A packaged air compressor of up to 1,100 kg stands on a welded base 1,550 long, 1,050 wide and 140 high. This piece is its front long side. Datum: middle of the length (x), outer face (inward), floor (up).

- Fork tunnels, 160 wide inside with their floor 16 up, meet it at x ±400. Forks are 125 × 50.
- The 4 mm deck starts 100 inward, top at 140.
- 3 mm end plates wrap the corners, outside radius 30, and stop at x ±745.
- Cross members, 100 wide, pass under the top at x −665 and 119.
- M8 bolts from above at (x, inward): (±705, 18), (±757, 70), (−48, 18), (−12, 18), (92.5, 65), (592.5, 65).
- M6 pins from above, 16 inward: x −582, −163, 103, 582.
- It must allow anchoring to a floor or crate.
- 600 a year.

The beam has to be a front wall, a ledge for posts and deck, and a foot on the floor. One channel does all three: 4 mm S235, laser cut and folded, 140 high with 100 mm flanges that open inward.

The web is 1,490 long and butts against the end plates. The flanges run on to 1,544 and are rounded to R27, so they lie inside the wrapped corners and can be welded there.

The fork openings are 160 × 78, starting 16 up to match the tunnel floors. They leave 46 of web above and 16 below, and the two flanges carry on past them. A fork has 17.5 mm spare at each side.

Four millimetres of sheet holds only three turns of an M8 thread. The top flange therefore has Ø10.5 and Ø8 pilot holes for weld nuts underneath. Two Ø18 holes in the lower flange, at x ±700, take anchors. All holes are cut in the flat.

The part in CadQuery (millimetres):

```python
"""Front beam. A channel, open inward, whose flanges run on into the round corners; side is -1 at the front, the only one drawn here.

The origin is the middle of the whole base, at the floor: the outer face is at y = -525, and inward is +y.
"""

import cadquery as cq

SIDES = (-1, 1)
WELD_NUTS = {6: (8, 11, 5), 8: (10.5, 14, 6.5)}  # DIN 929: pilot, flats, height
LENGTH, WIDTH, CORNER_R = 1550, 1050, 30
DECK = 140
BASE_T = 4
BEAM_W = 100
FORK_X, FORK_W, FORK_H, FORK_SILL = 400, 160, 78, 16
END_T = 3
ANCHOR_D = 18
ANCHOR_X = 700
ANCHOR_INSET = 70
POST, MID_POST, MID_X = 100, 80, -30
BOLT_INSET = 18
CORNER_BOLTS = [(70, BOLT_INSET), (BOLT_INSET, 70)]
MID_BOLTS = [(-18, BOLT_INSET), (18, BOLT_INSET)]
GAP = 3
LEFT_W = LENGTH / 2 - POST + MID_X - MID_POST / 2 - 2 * GAP
RIGHT_W = LEFT_W - 2 * MID_X
LEFT_X = -LENGTH / 2 + POST + GAP + LEFT_W / 2
RIGHT_X = LENGTH / 2 - POST - GAP - RIGHT_W / 2
PIN_SIDE = 90
PIN_DEPTH = 16
CABINET_BACK = -300
CABINET_BOLTS = [(250 * s, -160) for s in SIDES]

side = -1

outer, inner, straight = WIDTH / 2 * side, (WIDTH / 2 - BEAM_W) * side, LENGTH / 2 - CORNER_R

PINS = [(x + (w / 2 - PIN_SIDE) * s, outer - PIN_DEPTH * side) for x, w in ((LEFT_X, LEFT_W), (RIGHT_X, RIGHT_W)) for s in SIDES]
POST_BOLTS = [((LENGTH / 2 - x) * s, outer - y * side) for s in SIDES for x, y in CORNER_BOLTS]
POST_BOLTS += [(MID_X + x, outer - y * side) for x, y in MID_BOLTS]
CABINET_FEET = [(RIGHT_X + x, CABINET_BACK + y) for x, y in CABINET_BOLTS]

# flanges, rounded at the corners of the base
flange_y = outer - 3 * BASE_T * side
corners = (
    cq.Workplane("XY")
    .box(LENGTH - 2 * END_T, WIDTH - 2 * END_T, DECK, centered=(True, True, False))
    .edges("|Z")
    .fillet(CORNER_R - END_T)
)
flanges = (
    cq.Workplane("XY")
    .pushPoints([(0, flange_y, 0), (0, flange_y, DECK - BASE_T)])
    .box(LENGTH, abs(inner - flange_y), BASE_T, centered=(True, False, False))
    .intersect(corners)
)

# bent channel
cavity = (
    cq.Workplane("XY", origin=(0, outer + BASE_T, BASE_T))
    .box(2 * straight, BEAM_W, DECK - 2 * BASE_T, centered=(True, False, False))
    .edges("|X and <Y")
    .fillet(BASE_T)
)
channel = (
    cq.Workplane("XY", origin=(0, outer, 0))
    .box(2 * straight, BEAM_W, DECK, centered=(True, False, False))
    .edges("|X and <Y")
    .fillet(2 * BASE_T)
    .cut(cavity)
)

forks = (
    cq.Workplane("XZ", origin=(0, 0, FORK_SILL + FORK_H / 2))
    .pushPoints([(FORK_X * s, 0) for s in SIDES])
    .rect(FORK_W, FORK_H)
    .extrude(WIDTH)
    .edges("|Y")
    .fillet(4)
)

beam = channel.union(flanges).cut(forks)

# for the crate's bolts or floor anchors
beam = (
    beam.copyWorkplane(cq.Workplane("XY", origin=(0, 0, BASE_T)))
    .pushPoints([(ANCHOR_X * s, outer - ANCHOR_INSET * side) for s in SIDES])
    .hole(ANCHOR_D, BASE_T)
)

# the holes in the top of the base
for d, spots in {6: PINS, 8: POST_BOLTS + CABINET_FEET}.items():
    beam = (
        beam.copyWorkplane(cq.Workplane("XY", origin=(0, 0, DECK)))
        .pushPoints(spots)
        .hole(WELD_NUTS[d][0], BASE_T)
    )

result = beam
```
